- Six needed a year, one for each wheel of a rover.
- It joins the wheel's rim to the stub axle, and lets the rim come off while the axle stays in.
- Zero is the plane where the rim sits; outward is positive.
- Axle: 15.98 mm journal from a shoulder at -16 to its end at 11.5, with a 5 × 5 × 22 key seated 3 mm deep. A 24 mm washer and an end screw press on whatever surrounds the axle's end.
- Rim: two discs, 8 mm together, with a 28 mm bore and four 6.6 mm holes on a 48 mm circle.
- Behind it, a fixed 50 mm bearing housing ends at -20.
- Loads: 20 N m of torque; 490 N on the tyre, 46 mm inboard of zero.
- Desert dust and shocks.

The key decides the material. At 20 N m it pushes with 20 / 0.008 = 2,500 N, on about 17 × 2 mm of the hub's keyway: 74 MPa, reversing at each turn of the rover. 7075 takes that with room. The hub is turned from bar, then broached and tapped.

It is 28 mm long, from -16 to 12, so it stands 0.5 mm past the axle's end and the washer clamps the hub and not the axle.

A 62 mm flange, 8 mm thick, carries the rim on four M6 threads. The 27.94 mm spigot centres both discs and reaches 4 mm beyond them. Behind the flange the body shrinks to 28 mm, and it ends 4 mm clear of the fixed housing.

The model, in OpenSCAD:

```openscad
// Wheel hub.

$fn = 192;

edge = 0.5;  // the lead-in chamfer
rim_circle = 48;
hub_spigot_d = 28;
hub_face_y = 376;
hub_y = 360;
axle_end_d = 16;

// DIN 6885, square; depth: of its seat in the shaft
key_w = 5;
key_depth = 3;

hub_l = 28;
hub_start = hub_y - hub_face_y;
hub_end = hub_start + hub_l;
hub_r = 14;
flange_r = 31;
flange_z = -8;
rim_screw_d = 6;  // threads at their major diameter
rim_screw_count = 4;

eps = 0.01;

function keyway_reach(w, depth, bore) = bore / 2 + w - depth + 0.3;

// The half section (r, z) of the hub.
module hub_profile() {
    bore_r = axle_end_d / 2;
    spigot_r = hub_spigot_d / 2 - 0.03;

    polygon([
        [bore_r, hub_start + edge],
        [bore_r + edge, hub_start],
        [hub_r - edge, hub_start],
        [hub_r, hub_start + edge],
        [hub_r, flange_z],
        [flange_r - edge, flange_z],
        [flange_r, flange_z + edge],
        [flange_r, -edge],
        [flange_r - edge, 0],
        [spigot_r, 0],
        [spigot_r, hub_end - edge],
        [spigot_r - edge, hub_end],
        [bore_r + edge, hub_end],
        [bore_r, hub_end - edge]
    ]);
}

// Cuts the keyway into the +X side of a bore along Z.
module keyway(w, depth, bore, z0, z1) {
    translate([0, -w / 2, z0 - eps])
        cube([keyway_reach(w, depth, bore), w, z1 - z0 + 2 * eps]);
}

module rim_holes() {
    for (k = [0 : rim_screw_count - 1])
        rotate([0, 0, 45 + 360 * k / rim_screw_count])
            translate([rim_circle / 2, 0, flange_z - eps])
                cylinder(d = rim_screw_d, h = -flange_z + 2 * eps);
}

module hub() {
    difference() {
        rotate_extrude() hub_profile();
        keyway(key_w, key_depth, axle_end_d, hub_start, hub_end);
        rim_holes();
    }
}

hub();
```
